At each end of a robot wrist's bending travel, a metal lug must land on something softer than the aluminium casting. Design that piece; one sits at each end, 8,000 a year in all.

It lives in a pocket at the end of a curved groove with a 37.2 mm mean radius. The pocket is 12.0 mm long and 5 mm wide with round ends, and its floor is 8.2 mm below the casting's top face. The groove leading to it is 6 mm deep. On the inner side both break into the bore of a reducer, whose steel case stands at 35 mm radius and leaves 4.7 mm of the width free. The lug is 3.5 mm wide, and its underside runs 5.5 mm below the top face. Nothing may stand above that face, as the wrist turns just over it.

Each hit brings up to about 3 J, half of it from the drive's fast-turning parts, and the drive may then push with about 500 N. The piece must stay put without glue. Expect some grease.

Polyurethane of 64 Shore D gives where aluminium would be dented. How far it gives in a 3 J hit is to be tested.

The pocket holds the piece by its length. At 12.2 mm it is 0.2 mm longer than the pocket and is pressed in. At 4 mm it is narrower than the pocket, so it has room to bulge sideways when hit.

Its height is 8 mm. That leaves the top 0.2 mm below the casting's face and gives the lug more than 5 mm of height to land on. The lowest 2.2 mm sit below the groove's floor, so the buffer can't follow the lug back along the groove. The pocket's end wall takes the push.

With round ends and a constant section, it is simply sawn to 8 mm from a round-edged strip. No mould is needed.

CAD program (CadQuery, mm):

```python
"""Stop buffer. Polyurethane, 64 Shore D."""

import cadquery as cq

BUFFER = (12.2, 4, 8)

result = cq.Workplane("XY").slot2D(*BUFFER[:2]).extrude(BUFFER[2])
```
